Each well of a mop bucket empties through a hole in its floor. Design the stopper, which the user pulls out from below while holding the bucket over a drain. Sizes in mm from the lower face of the drain hole, z up.

- Hole: 18 in diameter, 6 long, smooth, in a PP boss 22 in diameter at its lower face.
- Above the hole: a recess in the floor, 4 deep and at least 27 wide.
- Ground: 6 below the lower face. The stopper must never touch it.
- Water: up to 310 above the hole, hand-warm, with floor cleaner.
- It must not drop out when the bucket is set down hard, and wet fingers must be able to pull it.
- Two per bucket, so 400,000 a year.

The pressure is tiny: 0.003 MPa on 254 mm² is under 1 N. The seal therefore needs only a light, even squeeze, and a push fit in soft TPE does it without a thread or a separate ring.

The body is 17.8 mm in diameter, with two rounded ribs that press 0.4 mm into the bore on each side. A third bead comes out just above the hole and stands 0.6 mm beyond its edge, so the plug can't creep out.

A 24 mm flange stops it against the boss. The flange is 2 mm thick and leaves 4 mm to the ground. A tab in the same plane runs 14 mm past the flange for the fingers.

The body is hollow from below, with a wall of about 2 mm. That lets the ribs give as the plug goes in, and lets them strip from an injection mould without slides.

CAD program (CadQuery, mm):

```python
"""Drain plug."""

import cadquery as cq

PLAY = 0.2
FLOOR_Z = 16
SUMP_Z = FLOOR_Z - 4
DRAIN_D, DRAIN_Z = 18, SUMP_Z - 6
PLUG_FLANGE_D, PLUG_T, PLUG_L, TAB_L = 24, 2, SUMP_Z - DRAIN_Z + 2.6, 26
PLUG_SQUEEZE, PLUG_BEAD, BEAD_R = 0.4, 0.6, 0.9


def make_plug():
    """A hollow stopper with two sealing ribs, a bead that snaps out above the bore, and a pull tab; z = 0 is the face of its flange."""
    r, bore = DRAIN_D / 2 - 0.1, SUMP_Z - DRAIN_Z
    flange = cq.Workplane("XY", origin=(0, 0, -PLUG_T)).circle(PLUG_FLANGE_D / 2).extrude(PLUG_T)
    tab = (
        cq.Workplane("XY", origin=(0, 0, -PLUG_T))
        .center(TAB_L / 2 - 3, 0)
        .slot2D(TAB_L - 6 + 12, 12)
        .extrude(PLUG_T)
    )
    stopper = cq.Workplane("XY").circle(r).extrude(PLUG_L).faces(">Z").edges().chamfer(0.5)
    plug = flange.union(tab).union(stopper)
    for z, proud in ((bore / 4, PLUG_SQUEEZE), (2 * bore / 3, PLUG_SQUEEZE), (bore + BEAD_R + PLAY, PLUG_BEAD)):
        plug = plug.union(cq.Solid.makeTorus(DRAIN_D / 2 + proud - BEAD_R, BEAD_R, cq.Vector(0, 0, z)))
    return plug.cut(cq.Solid.makeCone(r - PLUG_T + 0.2, r - PLUG_T, PLUG_L, cq.Vector(0, 0, -PLUG_T)))


result = make_plug()
```
